When a visitor pushes a kiosk robot's head, the 50 mm deep box beam under it tries to twist, because its ends are fixed only along the front face. Two parts, one at each end, must hold the beam's underside to the vertical side plate there, against about 2.5 N·m each. Measured back from the beam's front face, the leg of an upright takes up the first 18 mm beside the beam, and the beam ends at 50 mm. The fixing points are at 27 and 41 mm: on the side plate 12 mm below the beam, and in the beam's underside 13 mm in from the plate.

A second fixing well behind the first turns the twist into a plain pull. From the beam's front face to the middle of this part is 34 mm, so 2.5 N·m becomes 2.5 / 0.034 = 74 N, shared by two rivets.

The part joins two faces at a right angle, so it is a short piece of the 20 x 20 x 2 mm aluminium 6063-T6 angle that is already on the saw. One leg lies under the beam, and the other hangs against the side plate.

Between the upright's leg and the beam's rear face there are 32 mm. A length of 28 mm uses nearly all of that and leaves 2 mm at each end. Each leg has two 4.1 mm holes, 14 mm apart and drilled in a jig. The part is symmetric, so the same piece fits both ends.

CAD program (FreeCAD, mm):

```python
"""Beam cleat, drawn upside down from the middle of its heel: x runs along the piece, y under the beam away from the side plate, z down that plate."""

import FreeCAD as App
import Part
from FreeCAD import Vector

SIDES = (1, -1)
WALL = 2
LEG = 20
GAUGE = 13  # rivet line, from the heel of an angle
RIVET_HOLE = 4.1
CLEAT_L = 28


def angle_section(w, h, x, wall=WALL):
    points = [(0, 0), (w, 0), (w, wall), (wall, wall), (wall, h), (0, h), (0, 0)]
    return Part.Face(Part.makePolygon([Vector(x, y, z) for y, z in points]))


cleat = angle_section(LEG, LEG, -CLEAT_L / 2).extrude(Vector(CLEAT_L, 0, 0))

holes = []
for side in SIDES:
    # through the leg on the side plate
    holes.append(Part.makeCylinder(RIVET_HOLE / 2, 3 * WALL, Vector(side * 7, -WALL, 12), Vector(0, 1, 0)))
    # through the leg under the beam
    holes.append(Part.makeCylinder(RIVET_HOLE / 2, 3 * WALL, Vector(side * 7, GAUGE, -WALL), Vector(0, 0, 1)))

result = cleat.cut(holes)
Part.show(result)
```
